An engine is slid along a 4 mm base sheet to tighten its belts, and an M10 screw pushes it. Design the fixed block that holds the screw. The datum is the edge of the engine's foot in its normal position, at the height of the sheet. The foot's edge is 20 to 30 mm above the sheet, and moves 14 mm toward the block and 24 mm away. The foot rests on two bars, 50 mm apart, whose ends reach 35 mm from the datum toward the block and move with the engine. The screw lies midway between them. A pump's foot begins 102 mm from the datum. The belts push back with about 1 kN. It is wet and it vibrates. One per machine, 300 a year.

The screw should press on the middle of the foot's edge, so its axis lies 25 mm above the sheet. I use an upright block cut by laser from 16 mm S235 plate, then drilled and tapped M10. Its thickness gives the thread 1.6 diameters, and the steel can be welded straight onto the base.

The bars slide past the block when the engine comes back to fit belts. A width of 36 mm leaves 7 mm on each side between them. The block stands 35 to 51 mm from the foot's normal edge, which keeps 21 mm free at the nearest position.

It is 40 mm high, with 15 mm above the screw's axis and upper corners of 10 mm radius. At the weld, 1 kN x 25 mm = 25 N m bends a section of 36 x 16 mm, which gives 16 MPa.

The model, in OpenSCAD:

```openscad
// Jack lug. Its screw, along z, pushes the engine's foot away from the pump; y points up.
//
// The origin lies on the screw's axis, in the face toward the pump: 25 above the sheet and 51 from the foot's normal edge.

$fn = 96;
eps = 0.01;

ENGINE_FOOT_T = 10;
BEARER_H = 20;
JACK_LUG = [36, 40, 16];
CORNER_R = 10;
SCREW_HOLE_R = 5;

JACK_RISE = BEARER_H + ENGINE_FOOT_T / 2;

module outline() {
    hull() {
        translate([-JACK_LUG[0] / 2, -JACK_RISE])
            square([JACK_LUG[0], JACK_LUG[1] - CORNER_R]);
        for (side = [-1, 1])
            translate([side * (JACK_LUG[0] / 2 - CORNER_R), JACK_LUG[1] - JACK_RISE - CORNER_R])
                circle(CORNER_R);
    }
}

module lug() {
    difference() {
        linear_extrude(JACK_LUG[2])
            outline();
        translate([0, 0, -eps])
            cylinder(r = SCREW_HOLE_R, h = JACK_LUG[2] + 2 * eps);
    }
}

lug();
```
